The flail head needs its sloping front cover: it leans brush forward and stops wood and stones thrown by hammers at 46 m/s.

All positions are from the rotor's axis, forward and up. The hammers sweep a 168 mm radius. Two side plates stand 1,240 mm apart inside. Their upper front edge runs from 84 forward, 249 up, to 224 forward, 129 up, and on to 322 forward, 108 up. The head's 5 mm roof ends 92 mm forward, with its underside 244 mm up.

Some crews hang a chain curtain from the front edge. It has eight M8 bolts at 164 mm pitch and needs them 24 mm behind that edge. Mulch may lie on top, up to 30 kg. We build 150 heads a year.

One sheet with one bend follows the side plates' edge: a slope of about 40°, then a flatter lip. It is 5 mm S235 like the roof, laser-cut and folded on an 8 mm inside radius. A mild steel dents under a stone before it cracks, and it welds readily. The bend also stiffens the 1,240 mm span between the side plates.

The upper edge ends 87 mm forward, so it tucks 5 mm under the roof. The overlap gives a weld without a gap for debris and takes up small errors in the fold. The slope's inner face passes 238 mm from the axis, 70 mm outside the hammers.

The lip ends 320 mm forward, just inside the side plates' corner. Eight 9 mm holes take the curtain's bolts, 24 mm behind the edge. The slope has no holes: nothing bolts to it, and an open 9 mm hole can let out stones smaller than that. For the same reason each head leaves the works with M8 x 20 bolts and lock nuts in the eight holes of the lip. They come out only when a curtain is hung, and go back when it is taken off.

CAD program (build123d, mm):

```python
"""Head front."""

import math
from functools import cache
from build123d import *

def polar(radius, angle, about=(0, 0)):
    return (about[0] + radius * math.cos(math.radians(angle)), about[1] + radius * math.sin(math.radians(angle)))


CLEAR = {3: 3.4, 4: 4.5, 5: 5.5, 6: 6.6, 8: 9, 10: 11, 12: 13.5, 14: 15.5, 16: 17.5, 20: 22}  # ISO 273 medium
SHEET = 2
SHEET_R = 2
HEAD_IN = 620
SHELL_T = 5
SHELL_R = 8
ROOF_H = 249
ROOF_FRONT = -92
LIP, CREASE = (-320, 108), (-224, 129)
LIP_HOLES, LIP_HOLE_PITCH, LIP_HOLE_BACK = 8, 164, 24
CUT = Mode.SUBTRACT


def outline(*corners):
    """A polygon; a third number rounds that corner."""
    with BuildSketch() as shape:
        Polygon(*[c[:2] for c in corners], align=None)
        for c in corners:
            if len(c) > 2:
                fillet(shape.vertices().sort_by_distance((c[0], c[1], 0))[0], c[2])
    return shape.sketch


def beside(line, distance):
    """The polyline that runs this far to the left of the line."""
    ways = [math.degrees(math.atan2(b[1] - a[1], b[0] - a[0])) for a, b in zip(line, line[1:])]
    turns = [(b - a + 180) % 360 - 180 for a, b in zip([ways[0], *ways], [*ways, ways[-1]])]
    return [polar(distance / math.cos(math.radians(turn / 2)), way + 90 + turn / 2, point) for point, way, turn in zip(line, [ways[0], *ways], turns)]


def folded(line, thick=SHEET, radius=SHEET_R):
    """The section of a bent sheet that lies to the left of the line."""
    left = [(b[0] - a[0]) * (c[1] - b[1]) > (b[1] - a[1]) * (c[0] - b[0]) for a, b, c in zip(line, line[1:], line[2:])]
    back = beside(line, thick)
    near = [(*p[:2], radius + thick * turn) for p, turn in zip(line[1:], left)]
    far = [(*p, radius + thick * (not turn)) for p, turn in zip(back[1:], left)]
    return outline(line[0][:2], *near, line[-1][:2], back[-1], *far[::-1], back[0])


def row_of(count, pitch):
    return [(k - (count - 1) / 2) * pitch for k in range(count)]


@cache
def make_head_front():
    """Slope and lip; it tucks under the roof's edge. The holes in the lip are for a chain curtain; where none hangs, bolts close them. Origin: the rotor's axis, midway between the side plates; -x is forward, y is up and z runs across the head."""
    top = (ROOF_FRONT + 5, ROOF_H - SHELL_T)
    with BuildPart() as front:
        extrude(folded([top, CREASE, LIP], SHELL_T, SHELL_R), HEAD_IN, both=True)
        way = math.degrees(math.atan2(CREASE[1] - LIP[1], CREASE[0] - LIP[0]))
        with Locations(*[Plane((*polar(LIP_HOLE_BACK, way, LIP), x), z_dir=(*polar(1, way + 90), 0)) for x in row_of(LIP_HOLES, LIP_HOLE_PITCH)]):
            Cylinder(CLEAR[8] / 2, 3 * SHELL_T, mode=CUT)
    return front.part


result = make_head_front()
```
